For an air cylinder that lifts a load by rope we need the tube in which the piston slides, 120 a year. The piston's seal and guide ring are made for a 63 mm bore. The piston is 36 mm long, travels 700 mm, and meets a 3 mm rubber ring at either end. Each end cap enters the tube by 32 mm: measured from the tube's end, an M66 x 1.5 thread takes up to 16 mm, and an O-ring seals on the 63 mm bore at 27 mm. The tube must pass a 71.4 mm opening in its support. Design pressure is 0.7 MPa. Most of it hangs out behind the arm's joint, where weight is unwelcome.

Stroke, piston and two rubber rings need 742 mm between the caps. With 32 mm of cap in each end the tube is 806 mm long.

Honed aluminium tube comes with the seal's surface ready, so only the ends are turned. At 70 mm outside it weighs about 1.6 kg; in steel it would be 4.6 kg. The 3.5 mm wall sees 0.7 x 63 / 7 = 6.3 MPa. Behind each thread a relief leaves 1.9 mm, and the end force of about 2.2 kN makes only 5 MPa there.

Each thread is 17 mm long, with a 3 mm relief. A 2 mm cone then narrows to the bore, ending 22 mm in, so the cap's O-ring is squeezed gradually and doesn't drag over an edge. Hard anodising protects the bore from wear; the threads are masked.

The model, in FreeCAD:

```python
"""Cylinder barrel, along z. z = 0 is the axis of the arm's joint; the tube's ends lie at z = -762 (rear) and z = 44 (front)."""

import FreeCAD as App
import Part
from FreeCAD import Vector

LIFT = 1400
REEVING = 2  # one moving sheave
STROKE = LIFT / REEVING
M66F = (66, 1.5)
RELIEF = 3
BARREL_D = 70
CYLINDER_END = -780
REAR_CAP_L = 50
BORE = 63
PISTON_L = 36
BUMPER_T = 3
BARREL_THREAD, CAP_SPIGOT = 17, 32
REAR_FACE = CYLINDER_END + REAR_CAP_L  # the two inner faces of the cylinder
FRONT_FACE = REAR_FACE + STROKE + PISTON_L + 2 * BUMPER_T
BARREL_REAR, BARREL_FRONT = REAR_FACE - CAP_SPIGOT, FRONT_FACE + CAP_SPIGOT


def section(*corners):
    """Half section of a round piece about z. A corner is (diameter, z)."""
    points = [Vector(d / 2, 0, z) for d, z in corners]
    return Part.Face(Part.makePolygon(points + points[:1]))


def groove(d, root, start, end):
    return [(d, start), (root, start), (root, end), (d, end)]


def mouth(end, way):
    """Thread, relief and the lead-in for the seals."""
    relief = end + way * (BARREL_THREAD + RELIEF)
    return [(M66F[0], end), *groove(M66F[0], M66F[0] + 0.2, end + way * BARREL_THREAD, relief)[:3], (BORE + 1.4, relief), (BORE, relief + way * 2)]


half = section((BARREL_D, BARREL_REAR), (BARREL_D, BARREL_FRONT), *mouth(BARREL_FRONT, -1), *mouth(BARREL_REAR, 1)[::-1])
barrel = half.revolve(Vector(0, 0, 0), Vector(0, 0, 1), 360)

result = barrel
Part.show(result)
```
